Inside the backpack of a walking exoskeleton, a battery stands against an upright plate. It needs a ledge below it and a stop above, so that it can't slide up or down. The same piece should do both jobs: two per machine, 200 a year.

The battery weighs 3.4 kg, is 140 mm high along the plate, and has 4 mm edge radii. Allow 5 g, so 170 N on one piece. A strap, which is not your concern, keeps the battery against the plate.

Measure from the middle of the battery's lower or upper face, at the plate. Below, a circuit board begins 6 mm from the battery and stands 8 mm off the plate; your piece may pass under it and is fitted first. Above, two electrical units begin 34 mm to one side and 31.5 mm to the other. The battery's sockets in its lower face start 57 mm to one side. The plate can be tapped M3.

A ledge and a flat foot make an angle, so it is one laser-cut blank with one bend, in 2 mm 5052-H32.

The upright leg stands 16 mm off the plate, enough to catch the battery well beyond its 4 mm edge radius. If all 170 N acted at its tip, the bend would see about 2.4 N m: on 37 mm³ that is 64 MPa, against a yield near 190. The leg is placed 0.5 mm from the battery and is 2 mm thick, so it clears the circuit board's edge by 3.5 mm.

The foot is 18 mm long and points away from the battery. With its low M3 screw heads it is under 4 mm high, so it fits beneath the board. The width of 56 mm passes between the two units above with 6 and 3.5 mm to spare and stays well away from the sockets. Two holes 40 mm apart stop the piece from turning. The inside bend radius is 2.5 mm.

The model, in build123d:

```python
"""Battery angle. The foot lies on the plate at z = 0 and z points out from the plate; x points away from the battery, whose face is at x = -0.5."""

from build123d import *

CLEAR = {2.5: 2.7, 3: 3.4, 4: 4.5, 5: 5.5, 6: 6.6}


def grid(xs, ys):
    return [(x, y) for y in ys for x in xs]


HOLDER_T = 2
HOLDER_BEND = 2.5
HOLDER_FOOT = 18
ANGLE_W, ANGLE_H, ANGLE_BOLTS = 56, 16, grid([12], (-20, 20))  # one under and one over the battery

with BuildPart() as angle:
    with BuildSketch(Plane.XZ):
        with BuildLine():
            FilletPolyline((HOLDER_FOOT, HOLDER_T / 2), (HOLDER_T / 2, HOLDER_T / 2), (HOLDER_T / 2, ANGLE_H), radius=HOLDER_BEND + HOLDER_T / 2)
        trace(line_width=HOLDER_T)
    extrude(amount=ANGLE_W / 2, both=True)
    with Locations(*ANGLE_BOLTS):
        Hole(CLEAR[3] / 2)

result = angle.part
```
